- Holds a radio box with a beacon on top, together 0.83 kg, behind the rear wall of an indoor cart.
- Datum: rear face of that wall, centre plane, floor.
- Wall: M4 threads at x ±80, z 215 and 255. Between them, at z 235, two leads come out of a grommet with a 29 mm lip.
- Box: underside at z 322, 226 mm wide, from 10 to 138 mm behind the wall. M5 threads in its underside at x ±90, 34 and 114 mm behind the wall.
- The leads enter the box from below, 68 and 88 mm behind the wall.
- Somebody will lean on the box: allow 100 N at its rear edge.
- 150 a year.

The equipment weighs little, so the leaning hand decides. 100 N at 138 mm bends the upright at its upper screw row. With two 4.5 mm holes in a 226 mm width, 3 mm sheet sees about 42 MPa. S235 carries that easily, and a single bend is enough without side gussets.

The bracket is an angle, laser-cut and bent once. The upright reaches from z 200 to the shelf. The shelf is as wide as the box and 140 mm deep, so the box never overhangs it.

Two holes serve the leads. One of 34 mm in the upright clears the grommet's lip, so the bracket lies flat on the wall. One of 40 mm in the shelf, centred 78 mm out, takes both leads with room for their bends. The box is screwed from below, where the heads are out of sight. Powder coating finishes it.

The part in CadQuery (millimetres):

```python
"""Tail bracket."""

import cadquery as cq

TAIL_WAY = (0, 235)
BIG_WAY = 40
SMALL_WAY = 25
TAIL_T, TAIL_HALF, TAIL_LOW, TAIL_TOP, TAIL_OUT = 3, 113, 200, 322, 140
TAIL_SCREWS = (160, 40)
RADIO_Y = 74
RADIO_SCREWS = (180, 80)
CLEAR = {3: 3.4, 4: 4.5, 5: 5.5, 6: 6.6, 8: 9, 10: 11}
SIDES = (-1, 1)


def grid(middle, apart):
    """The four corners of a hole pattern."""
    return [(middle[0] + i * apart[0] / 2, middle[1] + j * apart[1] / 2) for i in SIDES for j in SIDES]


TAIL_HOLES = grid(TAIL_WAY, TAIL_SCREWS)
RADIO_HOLES = grid((0, RADIO_Y), RADIO_SCREWS)

bracket = (
    cq.Workplane("YZ")
    .moveTo(TAIL_OUT, TAIL_TOP)
    .lineTo(2 * TAIL_T, TAIL_TOP)
    .tangentArcPoint((0, TAIL_TOP - 2 * TAIL_T), relative=False)
    .lineTo(0, TAIL_LOW)
    .lineTo(TAIL_T, TAIL_LOW)
    .lineTo(TAIL_T, TAIL_TOP - 2 * TAIL_T)
    .tangentArcPoint((2 * TAIL_T, TAIL_TOP - TAIL_T), relative=False)
    .lineTo(TAIL_OUT, TAIL_TOP - TAIL_T)
    .close()
    .extrude(TAIL_HALF, both=True)
)
bracket = (
    bracket.copyWorkplane(cq.Workplane("XZ"))
    .pushPoints(TAIL_HOLES)
    .hole(CLEAR[4], TAIL_T)
    .pushPoints([TAIL_WAY])
    .hole(SMALL_WAY + 9, TAIL_T)
)
bracket = (
    bracket.copyWorkplane(cq.Workplane("XY", origin=(0, 0, TAIL_TOP)))
    .pushPoints(RADIO_HOLES)
    .hole(CLEAR[5], TAIL_T)
    .pushPoints([(0, RADIO_Y + 4)])
    .hole(BIG_WAY, TAIL_T)
)

result = bracket
```
